Two power semiconductors stand side by side against a heat sink, each on an insulating pad that must not be pierced. One part, fixed between them, has to press both.

Datum: the M3 threaded hole midway between the devices, on the sink's flat face. The devices' centres are 18 mm to each side. Each is 15.9 mm wide, and its outer face stands 5.3 mm above the sink, pad included. The pads' near edges are 6 mm from the datum. The screw has a 5.6 mm pan head.

Press each device with at least 40 N, near its middle, and keep that up through years of heating and cooling. A module has two such pairs; at 40,000 modules that makes 80,000 parts a year.

Steady force through heat cycles calls for a spring with real travel, not a stiff bar. The clip is one strip of stainless 420, 10 × 0.8 mm, stamped soft and then hardened.

Its floor is 10.8 mm wide over the bends, so it fits between the pads and still seats the screw head. At each side the strip rises, turns outward and slopes down to a rounded knee 18 mm from the screw, on the device's centreline. The upright legs bend too, which adds travel without reaching further out. The tips turn up, so they can't dig into the device.

The shape is drawn clamped; each arm is formed about 6 degrees lower, 1.4 mm at the knee, for roughly 50 N. At the upright that means 50 × 13 = 650 N mm over 1.07 mm³, or 610 MPa, and about 710 MPa at the edge of the screw head. The hardened strip bears that; soft strip wouldn't.

The part in CadQuery (millimetres):

```python
"""Device clip. Screwed to the heat sink between two devices; each arm presses one of them onto its pad."""

import cadquery as cq

PLAY = 0.1
M3_CLEAR = 3.4
TO247 = (15.9, 5, 21)
PAD_T = 0.3
CLIP_SPAN = 36
CLIP_W = 10
CLIP_T = 0.8
CLIP_R = 1.2
CLIP_FLOOR = 10
CLIP_RISE = 7.6


def bent_sheet(path, t, radius, width):
    """Bent sheet, seen along its bends: the middle line thickened, with its inside radii."""
    points = [cq.Vector(u, w) for u, w in path]
    ways = [(b - a).normalized() for a, b in zip(points, points[1:])]
    normals = [cq.Vector(-d.y, d.x) for d in ways]
    mitres = [(a + b) * (1 / (1 + a.dot(b))) for a, b in zip(normals, normals[1:])]
    mitres = [normals[0]] + mitres + [normals[-1]]
    left = [p + m * (t / 2) for p, m in zip(points, mitres)]
    right = [p - m * (t / 2) for p, m in zip(points, mitres)]

    inside, outside = [], []
    for i in range(1, len(points) - 1):
        turns_left = ways[i - 1].cross(ways[i]).z > 0
        inside.append(left[i] if turns_left else right[i])
        outside.append(right[i] if turns_left else left[i])

    def at(corners):
        places = [cq.Vector(0, p.x, p.y) for p in corners]
        return lambda e: any((e.Center() - p).Length < 1e-3 for p in places)

    sheet = cq.Workplane("YZ").polyline(left + right[::-1]).close().extrude(width / 2, both=True)
    sheet = sheet.edges("|X").filter(at(inside)).fillet(radius)
    return sheet.edges("|X").filter(at(outside)).fillet(radius + t)


press = PAD_T + TO247[1] + CLIP_T / 2 - PLAY
arm = [(CLIP_FLOOR / 2, CLIP_T / 2), (CLIP_FLOOR / 2, CLIP_RISE), (CLIP_SPAN / 2, press), (CLIP_SPAN / 2 + 3, press + 1.5)]
clip = bent_sheet([(-u, w) for u, w in arm[::-1]] + arm, CLIP_T, CLIP_R, CLIP_W)
clip = clip.cut(cq.Workplane("XY").circle(M3_CLEAR / 2).extrude(CLIP_T))

result = clip
```
